Two bellows in line pump acids and alkalis by turns. This shaft ties their heads together, so that each one returns the other.

- Datum: midway between the bellows. On each side a bearing of 14.0 mm bore runs from 10.5 to 22 mm out, and a sealing lip of 13.82 mm bore from 7.5 to 9 mm. The shaft is passed through both at assembly.
- Each bellows head has a PTFE boss 24 mm across, tapped M12 x 1.5, 18 mm deep. At mid-stroke its face is 30 mm out.
- Travel is 7 mm each way, about 115 cycles a minute, for 5 million cycles.
- Worst load: liquid trapped at 7 bar with the drive air off. It acts on 3,120 mm² of each head and pulls the shaft with 2.2 kN. At 90 C the pressure is 2.5 bar.
- Wetted by HF, hydrochloric and strong sulphuric acid, ammonia and peroxide. No metal.
- 300 a year.

The pull at the threaded ends decides the material. The relief behind each M12 thread is 9.8 mm across, or 75 mm², so 2.2 kN gives 29 MPa. PTFE would yield at about a third of that, and strong sulphuric acid attacks PEEK. PCTFE carries it with a modest margin and resists the liquids. At 90 C the pull falls to 0.25 x 3,120 = 780 N, or about 10 MPa.

The shaft is turned from rod, 93.9 mm long.

- The middle is 13.9 mm across: 0.1 mm free in the bearings and 0.08 mm tight in the lips.
- The shoulders are 59.9 mm apart and seat on the bosses. At either end of the stroke the bearings still run on the plain part.
- Each end is 17 mm long, so it stops short of the bottom of the 18 mm thread.
- The shoulders taper to 13.4 mm over 1 mm, which opens the lips as the shaft is pushed through.

The model, in build123d:

```python
"""Link shaft."""

from build123d import *

SHAFT_THREAD = (12, 1.5)
EDGE = 0.5  # lead-in chamfers
STEP_Y = 21
SHAFT_BORE = 14
RUN_PLAY = 0.1
SHAFT_D = SHAFT_BORE - RUN_PLAY
FLANGE_NIP = 0.03
BOSS_Z = 9
SHAFT_END = 17
FLANGE_Y = STEP_Y - FLANGE_NIP
SHAFT_SHOULDER, SHAFT_TIP = FLANGE_Y + BOSS_Z, FLANGE_Y + BOSS_Z + SHAFT_END


def turned(*points, mode=Mode.ADD):
    """Revolves an outline of (diameter, z) corners about z."""
    with BuildSketch(Plane.XZ) as outline:
        Polygon(*[(d / 2, z) for d, z in points], align=None)
    revolve(outline.sketch, Axis.Z, mode=mode)


def root(thread):
    """The diameter of an outside thread's relief."""
    return round(thread[0] - 1.5 * thread[1], 1)


def male(thread, tip, shoulder):
    """Corners of an outside thread, from its chamfered tip to the relief at its shoulder."""
    d, pitch = thread
    way = 1 if shoulder > tip else -1
    relief = shoulder - way * max(2, 1.5 * pitch)
    return [(root(thread), tip), (d, tip + way * (d - root(thread)) / 2), (d, relief), (root(thread), relief), (root(thread), shoulder)]


end = [(0, SHAFT_TIP), *male(SHAFT_THREAD, SHAFT_TIP, SHAFT_SHOULDER), (SHAFT_D - EDGE, SHAFT_SHOULDER), (SHAFT_D, SHAFT_SHOULDER - 2 * EDGE)]
with BuildPart() as shaft:
    turned(*end, *[(d, -z) for d, z in reversed(end)])

result = shaft.part
```
